Once a stator slot is full of wire, something must close it, so that no turn can work out through the mouth towards the rotor.

The mouth is 3 mm wide and ends at 67 mm radius from the motor's axis; the slot widens behind it. The slot's sides already carry an insulating film. Between those films there is 4.94 mm at 67 mm radius and 5.81 mm at 72 mm. The film stands 4 mm out of the 203 mm core at each end. Your part goes in lengthwise, over wire that is already in place, and must leave no bare gap between itself and the film.

Voltage is 400 V class, and the winding may reach 155 °C. The wire needs all the space that you can spare. We use 36 a motor, 14,400 a year.

A flat strip would close the mouth but leave an open seam along each edge, where a wire could reach the iron. I fold the film into a shallow channel instead. Its back lies across the slot just behind the mouth, and its legs run outward along the films on the sides.

The channel is 5 mm deep over its back, so the overlap insulates both corners. Its back is about 4.9 mm wide against a 3 mm mouth, so it cannot pass through. The wire pressing towards the mouth holds it there.

The material is 0.35 mm PPSU film, good for 180 °C. It is cut on a steel-rule die, and both legs are folded hot with a 0.5 mm inside radius. The length is 211 mm, level with the side films at both ends. The fold makes the thin film stiff enough to be pushed in over the wire.

CAD program (build123d, mm):

```python
"""Slot wedge."""

import math
from build123d import *

SHEET, SHEETS = 0.5, 406
CORE_L = SHEET * SHEETS
SLOTS = 36
TOOTH_W = 6
SLOT_START = 67
SLOT_TAPER = 180 / SLOTS
LINER_T, LINER_PLAY, CUFF = 0.35, 0.03, 4
LAP = 5
FOLD_R = 0.5


def slot_flank(u, inset=0):
    """Half the slot's width at u from the axis: the teeth have parallel sides."""
    return u * math.tan(math.radians(SLOT_TAPER)) - (TOOTH_W / 2 + inset) / math.cos(math.radians(SLOT_TAPER))


LINER_START, LINER_L, LINED = SLOT_START + LINER_PLAY, CORE_L + 2 * CUFF, LINER_PLAY + LINER_T


def slot_band(start, end, inset, fold=0):
    """The slot between two distances from the axis, with its inner corners rounded."""
    with BuildSketch() as band:
        Polygon((start, -slot_flank(start, inset)), (end, -slot_flank(end, inset)), (end, slot_flank(end, inset)), (start, slot_flank(start, inset)), align=None)
        if fold:
            fillet(band.vertices().group_by(Axis.X)[0], fold)
    return band.sketch


def in_channel(back):
    return slot_band(back + LINER_T, back + LAP, LINED + LINER_T, FOLD_R)


back = LINER_START

with BuildPart() as channel:
    with BuildSketch():
        add(slot_band(back, back + LAP, LINED, FOLD_R + LINER_T))
        add(in_channel(back), mode=Mode.SUBTRACT)
    extrude(amount=LINER_L)

result = channel.part
```
